A folded sheet console drops in between the two side plates of a welded truck body. The gap at each side is 1.5 mm nominally, but anything from 0.5 to 3 mm in practice. Two M5 screws a side, one 43 mm below the other, pull the console's flange outward to the plate. Without a filler they would bend it. Design the filler; 120 a year at the nominal size, and say how other gaps are met.

From the upper screw, the body's top edge is 17 mm up and the flange's free edge 12 mm to one side. The fitter can reach the gap only from above, with the screws already started. The filler carries nothing but the screws' clamping force. It must not rust, since water from cleaning can stand in the gap.

With the screws already in place the filler has to pass over them from above, so it is a fork: a strip 18 x 66 mm with a slot 5.5 mm wide that is open at the bottom. The slot ends round at the upper screw, which stops the strip at the right height and keeps it from dropping through.

The strip reaches 15 mm above the upper screw. Its top edge is then 2 mm below the body's, out of sight but still within reach of a thin blade, which pushes it home. It ends 8 mm below the lower screw, so both clamp on metal. At 9 mm from the slot's middle its edge stays 3 mm inside the flange.

It is laser-cut from stainless sheet 1.4301, 1.5 mm for the nominal gap. The same outline is cut from sheets between 0.5 and 3 mm, and the fitter picks the one that fills the gap. Stainless sheet saves painting, which would change the thickness. Galvanised sheet would save it too, but the laser leaves its edges bare, all round and in the slot, and in standing water they rust. The stainless is cut with nitrogen, which keeps its edges free of scale. Scratches in the paint of plate and flange are touched up before the console drops in, since bare steel rusts faster against stainless.

CAD program (CadQuery, mm):

```python
"""Console shim."""

import cadquery as cq

ROOF_Z = 1087
COVER_GAP, COVER_SHIM_W = 1.5, 18  # console and deck drop in with this gap at each side; at their screws it is filled by a shim picked from 0.5 to 3
COVER_SCREWS = {"console": [(-754, 1070), (-754, 1027)], "deck": [(-597, 1069)]}
CLEAR = {3: 3.4, 4: 4.5, 5: 5.5, 6: 6.6, 8: 9, 10: 11, 12: 13.5, 16: 17.5, 20: 22}


def make_cover_shim(cover):  # slides down over the cover's screws before they are tightened; stainless 1.4301, as water can stand at its cut edges
    high, low = COVER_SCREWS[cover][0][1], COVER_SCREWS[cover][-1][1]
    top, long = ROOF_Z - 2 - high, ROOF_Z - low + 6
    slot = (
        cq.Workplane("XZ")
        .center(0, -long / 2)
        .slot2D(long + CLEAR[5], CLEAR[5], 90)
        .extrude(COVER_GAP, both=True)
    )
    return (
        cq.Workplane("XZ")
        .center(0, top - long / 2)
        .rect(COVER_SHIM_W, long)
        .extrude(COVER_GAP / 2, both=True)
        .edges("|Y")
        .fillet(2)
        .cut(slot)
    )


result = make_cover_shim("console")
```
